In a gripper, a turning screw must pull and push a piston rod. The nut between them travels 14.8 mm without turning, in a dry, greased barrel.

Datum: the front face of the motor mount, forward positive.
- Stainless lead screw, M6 × 1, ending at 25.5 mm.
- Piston rod: M6 × 1 thread, 7 mm long, with an 8 mm shoulder that bears on the nut's front. That front face travels from 34.0 to 48.8 mm.
- Two 3 mm guide pins, 8.5 mm either side of the axis, end at 26 mm.
- Two rubber buffers, 5 mm across, on the same radius but 45° from the pins, stand 6 mm high and are squeezed by 1.5 mm at the rear stop.
- A buffer washer, 8.5 × 22 mm, meets the nut's front at the forward stop.
- Surrounding bore 23 mm.
- Pull up to 600 N; screw torque 0.45 N m for that pull, and up to 0.57 N m to free a nut that sticks at either stop. 120 a year.

Phosphor bronze runs well on a stainless screw, and the round shape comes straight from bar on the lathe.

One M6 thread runs right through: the rod fills the front 7 mm and the screw works in the rest. The length follows from the rear stop. There the nut's front is at 34.0 mm and its back at 4.5 mm, so 29.5 mm holds 7 mm of rod, a 1.5 mm gap and 21 mm of screw. At the forward stop 6.2 mm of screw is still engaged. Even 600 N there gives only about 12 MPa on the flanks.

A rear flange, 4 mm thick and 22.4 mm across, does two jobs. Its 3.2 mm holes slide on the guide pins, which take up to 0.57 / 0.017 = 34 N each to stop the nut turning; at full travel the flange is still on them. Its back face meets the buffers.

Ahead of the flange the body is only 13 mm across, so it passes between the pins.

The model, in build123d:

```python
"""Drive nut. z points forward from the nut's own front face, not from the motor mount."""

from build123d import *

SIDES = (-1, 1)
LEAD_D = 6
NUT_D = 13
NUT_L = 29.5
NUT_FLANGE = (22.4, 4)
GUIDE_R = 8.5
GUIDE_D = 3


def profile(*points):
    """Half section of a turned piece from (r, z) or (r, z, chamfer)."""
    with BuildSketch(Plane.XZ) as section:
        Polygon(*[p[:2] for p in points], align=None)
        for p in points:
            if len(p) > 2:
                chamfer(section.vertices().sort_by_distance((p[0], p[1], 0))[0], p[2])
    return section.sketch


def rod(d, a, b):
    return Solid.make_cylinder(d / 2, (Vector(b) - Vector(a)).length, Plane(Vector(a), z_dir=Vector(b) - Vector(a)))


def cut(tool, *places):
    add([at * tool for at in places] if places else tool, mode=Mode.SUBTRACT)


with BuildPart() as nut:
    revolve(profile((LEAD_D / 2, 0), (NUT_D / 2, 0, 0.5), (NUT_D / 2, NUT_FLANGE[1] - NUT_L), (NUT_FLANGE[0] / 2, NUT_FLANGE[1] - NUT_L, 0.3), (NUT_FLANGE[0] / 2, -NUT_L), (LEAD_D / 2, -NUT_L)), Axis.Z)
    cut([rod(GUIDE_D + 0.2, (0, s * GUIDE_R, 0), (0, s * GUIDE_R, -NUT_L - 1)) for s in SIDES])

result = nut.part
```
